- Seals the electronics tub of a robotic mower against its screwed-on lid. The mower is hosed down (IPX6).
- Datum: x to the rear and y to the right from the middle of the drive axle.
- The tub has a groove 3 mm deep, 4.4 mm wide at its mouth and 4.3 mm at its floor.
- The groove's centre line is a closed loop through (−497, ±70), (−376, ±70), (−300, ±140) and (123, ±140), with corners of 10 mm radius.
- The lid's flat flange comes down hard on the groove's rims. Its plastic flange is 4 mm thick, and its screws stand up to 300 mm apart, so the seal must follow some bowing without pushing the lid up.
- The lid is opened for repairs and closed again on the same seal.
- 60,000 a year.

The lid stops on the rims, so the seal's squeeze is set by its height alone. I make it 4.4 mm high in the 3 mm groove. It stands 1.4 mm proud and is squeezed by 32%, which leaves something to follow a bowed flange.

That choice rules out solid rubber. The section is 4 × 4.4 = 17.6 mm², but the closed groove holds only about 13 mm². Rubber hardly changes volume and would lift the lid. Closed-cell foam gives way, needs little force and takes up no water.

At 4 mm wide it drops into the groove with 0.15 mm to spare on each side at the floor.

The ring is moulded in one piece along the groove's own line. A cut and joined strip would have a joint, the likeliest place for a leak, and would have to be coaxed round eight corners.

CAD program (OpenSCAD, mm):

```openscad
// Gasket. Closed-cell foam; it stands 1.4 above its groove until the inner lid is screwed down.
//
// z is up from the ground, which lies 110 below the middle of the drive axle; the groove's floor is at 150.

$fn = 96;

PLATE_Z = 150;
SEAL_LINE = [[-497, 0], [-497, 70], [-376, 70], [-300, 140], [123, 140], [123, 0]];
SEAL_Z = PLATE_Z + 3;

// A symmetric outline from its right half.
function whole(half) = concat(
    half,
    [for (i = [len(half) - 1 : -1 : 0]) if (half[i][1] != 0) [half[i][0], -half[i][1]]]
);

// A symmetric outline with round corners, moved in by a distance.
module plan(half, by = 0, radius = 10) {
    offset(r = -radius - by) offset(delta = radius + by)
        offset(r = radius - by) offset(delta = -radius)
            polygon(whole(half));
}

module seal_band(half_width, root, tip) {
    translate([0, 0, root])
        linear_extrude(height = tip - root)
            difference() {
                plan(SEAL_LINE, -half_width);
                plan(SEAL_LINE, half_width);
            }
}

seal_band(2, PLATE_Z, SEAL_Z + 1.4);
```
